This piece carries the motor of a robot joint and centres it on the joint's gear. Take the joint casing's face as zero, with the gear in front. Behind it the casing has an 84 mm bore. The gear, 110 mm across, seats at +4 mm; it has a centring recess of 88 mm, 2.8 mm deep, and eight M4 screws on a 102 mm circle that run through into the casing. Inside sit a 30 x 42 x 7 bearing from 0 to +7, a 30 x 37 x 4 shaft seal in front of it, and a 70 mm stator, 18 mm long, whose front end lies at −6. An end shield closes the rear at −32, held at four points on a 77 mm circle. The motor's air gap is only 0.4 mm. The gear passes up to 176 N m to the casing, and thrusts the shaft forward with up to 141 N. Yearly need: 100.

With an air gap of 0.4 mm, bearing and stator must share one axis. I turn the piece from 6061-T6 and let every bore step down from the rear: 70.06 mm for the bonded stator, 68 mm relief, 42 mm for the bearing, 37 mm for the seal. One chucking then cuts them all.

The 68 mm step stops the stator at −6. The step from 42 to 37 mm gives the bearing a shoulder 2.5 mm wide, which takes the 141 N.

A 4 mm flange lies clamped between gear and casing, so the 176 N m passes by friction. At a coefficient of 0.15 each M4 screw must clamp with 176 / (8 × 0.051 × 0.15) = 2.9 kN. A pilot of 87.99 mm, 2.5 mm high, centres the gear without touching the floor of its recess.

The barrel is 83.96 mm outside. Its wall of almost 7 mm leaves about 2 mm on each side of the M3 threads for the end shield.

The part in CadQuery (millimetres):

```python
"""Shoulder motor housing."""

import cadquery as cq

PITCH = {2: 0.4, 2.5: 0.45, 3: 0.5, 4: 0.7, 5: 0.8, 6: 1, 8: 1.25}
TAP_DRILL = {2: 1.6, 2.5: 2.05, 3: 2.5, 4: 3.3, 5: 4.2, 6: 5, 8: 6.8}
CLEAR = {2: 2.4, 2.5: 2.9, 3: 3.4, 4: 4.5, 5: 5.5, 6: 6.6, 8: 9}
PLAY = 0.04  # off a pilot's diameter
CLOSE = 0.01  # at the pilots of a strain wave gear, which must run true within 0.02
BOND = 0.06  # off a bonded diameter
GEAR_SCREWS, HALF_STEP, GEAR_SPIGOT, SEAL_GAP = 8, 22.5, 2.5, 0.5


class Module:
    """One ball: its shells, its housing and its two drives of one size. A drive's z runs from the housing's face toward the output."""

    def __init__(self, gear_d, gear_pcd, screw, shield_screw, stator_d, stack, winding, flange, barrel, front, seal):
        self.gear_d, self.gear_pcd = gear_d, gear_pcd
        self.screw, self.shield_screw = screw, shield_screw
        self.stator_d = stator_d
        self.flange, self.barrel, self.front, self.seal = flange, barrel, front, seal
        self.gear_pilot = gear_d - 22
        self.stack_top = -1 - winding
        self.stack_end = self.stack_top - stack
        self.barrel_end = self.stack_end - winding - 3
        self.shield_pcd = (barrel + stator_d) / 2


SHOULDER = Module(
    gear_d=110, gear_pcd=102,  # gear
    screw=4, shield_screw=(3, 12),
    stator_d=70, stack=18, winding=5,  # motor
    flange=4, barrel=84, front=(30, 42, 7), seal=(37, 4))


def half_section(*points):
    """The half section of a turned piece through (diameter, z); a third number chamfers that corner."""
    spots, path = [cq.Vector(p[0] / 2, p[1]) for p in points], []
    for k, (point, spot) in enumerate(zip(points, spots)):
        if len(point) > 2:
            path += [spot + (spots[(k + side) % len(spots)] - spot).normalized() * point[2] for side in (-1, 1)]
        else:
            path.append(spot)
    return cq.Workplane("XZ").polyline(path).close()


def drilled(z, pcd, count, start, d, depth):
    return cq.Workplane("XY", origin=(0, 0, z)).polarArray(pcd / 2, start, 360, count).circle(d / 2).extrude(depth)


m = SHOULDER

hub, hub_top, barrel, pilot = m.front[1] + 6, m.front[2] + SEAL_GAP + m.seal[1], m.barrel - PLAY, m.gear_pilot - CLOSE
seat, relief = m.stator_d + BOND, m.stator_d - 2
housing = half_section(
    (seat, m.barrel_end, 0.4), (barrel, m.barrel_end, 0.5), (barrel, 0), (m.gear_d, 0, 0.3), (m.gear_d, m.flange, 0.3), (pilot, m.flange),
    (pilot, m.flange + GEAR_SPIGOT, 0.3), (hub, m.flange + GEAR_SPIGOT), (hub, hub_top, 0.5), (m.seal[0], hub_top, 0.4), (m.seal[0], m.front[2]),
    (m.front[1], m.front[2]), (m.front[1], 0, 0.4), (relief, 0), (relief, m.stack_top), (seat, m.stack_top),
).revolve(360, (0, 0), (0, 1))
housing = housing.cut(drilled(0, m.gear_pcd, GEAR_SCREWS, HALF_STEP, CLEAR[m.screw], m.flange))

# Blind threads, with the tap drill's run-out under them.
thread, depth = m.shield_screw[0], 6.5
housing = housing.cut(drilled(m.barrel_end, m.shield_pcd, 4, 45, thread, depth))
housing = housing.cut(drilled(m.barrel_end, m.shield_pcd, 4, 45, TAP_DRILL[thread], depth + 2 * PITCH[thread]))

result = housing
```
